Range sensors look forward through a robot's white front wall, and this window covers them. It should look black but pass their 940 nm light.

The datum is the centre of the wall's cut-out, on the outer face. The wall is 1.2 mm steel. The cut-out measures 88.8 x 34.8 mm before painting, with 2.4 mm corners, and the window should lie flush in it. Round it, 15 mm of the wall's inner face is free. The sensors' plate lies 7 mm behind the outer face. Between plate and window goes a soft foam gasket, 94 x 24 mm and 6 mm thick, which should be squeezed by a third. The four lenses, 13 mm across, are at 13 and 35 mm to each side of the centre.

It sees light knocks and wet cloths. We build 300 robots a year with one each.

Acrylic sheet is sold in a black grade that passes infrared, so colour and function come with the material. At 300 a year I rout it from sheet and need no mould.

The gasket sets the thickness. Squeezed by a third it is 4 mm thick, and 7 - 4 leaves 3 mm for the window.

The window is stepped. The front part, 88 x 34 mm with 2 mm corners, stands 1.2 mm high and fills the wall's thickness, so the face is flush. It has 0.4 mm of play all round before painting. Behind it a flange 1.8 mm thick reaches 6 mm further on every side. It is bonded to the wall's inner face and hides the gap, and the gasket presses it against the wall. The back is flat, so the foam seals round each lens.

The part in CadQuery (millimetres):

```python
"""Front window. Black to the eye, and clear to the range sensors' 940 nm.
z = 0 is its back, 3 mm behind the wall's outer face, and z points forward, out of the wall."""

import cadquery as cq

SKIN = 1.2
WINDOW_L, WINDOW_H, WINDOW_R, WINDOW_LAP, WINDOW_T = 88, 34, 2, 6, 3

flange = (
    cq.Workplane("XY")
    .rect(WINDOW_L + 2 * WINDOW_LAP, WINDOW_H + 2 * WINDOW_LAP)
    .extrude(WINDOW_T - SKIN)
    .edges("|Z")
    .fillet(WINDOW_R)
)
pane = (
    cq.Workplane("XY")
    .rect(WINDOW_L, WINDOW_H)
    .extrude(WINDOW_T)
    .edges("|Z")
    .fillet(WINDOW_R)
)
window = flange.union(pane)

result = window
```
